Each tine of a grab is a welded steel box whose root is hollow, because the tine's hydraulic cylinder lies in it. This plate must stiffen that root against twisting and still let the cylinder through. Positions are from the tine's hinge axis, x outward and y up.
- It stands upright at x = 167, between two 5 mm side plates 110 mm apart.
- There, the lower skin's inner face is at y = 8.5 and rises outward at 24.7 degrees; the upper skin's is at y = 201 and rises at 19 degrees.
- The cylinder is 70 mm across. Its axis passes the plate between y = 138 and 155 as the tine moves.
- A 10 mm pipe runs 41 mm below that axis and 21 mm to one side. At assembly a boss on the same line, reaching 53 mm below the axis, must also pass.
- Twist: 3 kN m, from 5 kN sideways at the tip.
- Rainwater must get past along the lower skin.
- 500 a year.

A ring-shaped plate welded to all four walls keeps the box's corners square, and that is what resists the twist. I cut it by laser from 8 mm S355, the weldable grade for structural plate.

The opening is 77 mm wide and 94 high. The width leaves 3.5 mm on each side of the barrel and 16.5 mm of plate beside it. The height covers the barrel and its 17 mm of travel, with about 3 mm to spare above and below. Only 6.6 mm of plate remains over the opening, so there the upper skin has to help. A notch 31 mm wide goes 15 mm deeper on the pipe's side, for the pipe and the boss.

The plate is 189.2 mm high, so that its square-cut edges fit between the two sloping skins. Two tabs on each edge, 20 mm long and 4 mm deep, locate it in slots in the sides. A half-round of 8 mm radius at the foot lets water by.

The part in CadQuery (millimetres):

```python
"""Inner collar, drawn flat: x runs up from the middle of its foot, which stands 10.4 above the hinge axis,
y toward the pipe's side, and z through the thickness toward the hinge."""

from math import atan2, cos, degrees, radians, sin
import cadquery as cq

LEFT, RIGHT = 1, -1                 # sides of a tine, seen from the hub
TINE_W = 120
SIDE_T = 5
SKIN_T = 4
BOX_W = TINE_W - 2 * SIDE_T
BACK_CENTRE, BACK_R = cq.Vector(407, -289), 562
CREST_ANGLE = 96
SHOULDER = cq.Vector(140, 198)
HEEL, GUARD_KNEE = cq.Vector(58, -46), cq.Vector(245, 40)
COVER_SINK = 2
INNER_COLLAR_AT, INNER_COLLAR_LEAN, INNER_COLLAR_OPENING = cq.Vector(167, 146), 90, 94
COLLAR_T, OPENING_W, OPENING_R = 8, 77, 28
PIPE_WAY_W, PIPE_WAY_DROP, PIPE_WAY_R = 31, 62, 10          # the inner collar also passes the cylinder's pipe
LIMBER_R = 8
TAB_L, TAB_H = 20, 4                # tabs locate the collar in slots in the side plates
COLLAR_TABS_AT = (34, 120)


def polar(radius, angle):
    return cq.Vector(radius * cos(radians(angle)), radius * sin(radians(angle)))


def heading(vector):
    return degrees(atan2(vector.y, vector.x))


def run_to_line(start, way, point, line_way):
    normal = polar(1, line_way + 90)
    return (point - start).dot(normal) / polar(1, way).dot(normal)


CREST = BACK_CENTRE + polar(BACK_R, CREST_ANGLE)
COVER_WAY, GUARD_WAY = heading(SHOULDER - CREST), heading(GUARD_KNEE - HEEL)
SKIN_FACES = {"guard": lambda at, way: run_to_line(at, way, HEEL + polar(SKIN_T, GUARD_WAY + 90), GUARD_WAY),
              "cover": lambda at, way: run_to_line(at, way, SHOULDER + polar(COVER_SINK + SKIN_T, COVER_WAY + 90), COVER_WAY)}


def span(at, lean, thickness, floor, roof):
    """Where a plate across the box, with this point in its middle plane, fits between two skins."""
    faces = [at + polar(side * thickness / 2, lean + 90) for side in (LEFT, RIGHT)]
    start, end = max(SKIN_FACES[floor](p, lean) for p in faces), min(SKIN_FACES[roof](p, lean) for p in faces)
    return at + polar(start, lean), round(end - start - 0.05, 1)


INNER_FOOT, INNER_LENGTH = span(INNER_COLLAR_AT, INNER_COLLAR_LEAN, COLLAR_T, "guard", "cover")


def cross_plate(length, thickness, tabs_at):
    """A flat plate between a tine's two sides, with tabs at these heights; a limber hole lets water by its foot."""
    tabs = (cq.Workplane("XY")
            .pushPoints([(height, 0) for height in tabs_at])
            .rect(TAB_L, BOX_W + 2 * TAB_H)
            .extrude(thickness))
    limber = cq.Workplane("XY").circle(LIMBER_R).extrude(thickness)
    return (cq.Workplane("XY")
            .box(length, BOX_W, thickness, centered=(False, True, False))
            .union(tabs)
            .cut(limber))


middle = (INNER_COLLAR_AT - INNER_FOOT).Length
opening = (cq.Workplane("XY")
           .box(INNER_COLLAR_OPENING, OPENING_W, COLLAR_T, centered=(True, True, False))
           .edges("|Z").fillet(OPENING_R)
           .translate((middle, 0, 0)))
pipe_way = (cq.Workplane("XY")
            .box(PIPE_WAY_DROP, PIPE_WAY_W, COLLAR_T, centered=(True, True, False))
            .edges("|Z").fillet(PIPE_WAY_R)
            .translate((middle - PIPE_WAY_DROP / 2, (OPENING_W - PIPE_WAY_W) / 2, 0)))

result = cross_plate(INNER_LENGTH, COLLAR_T, COLLAR_TABS_AT).cut(opening).cut(pipe_way)
```
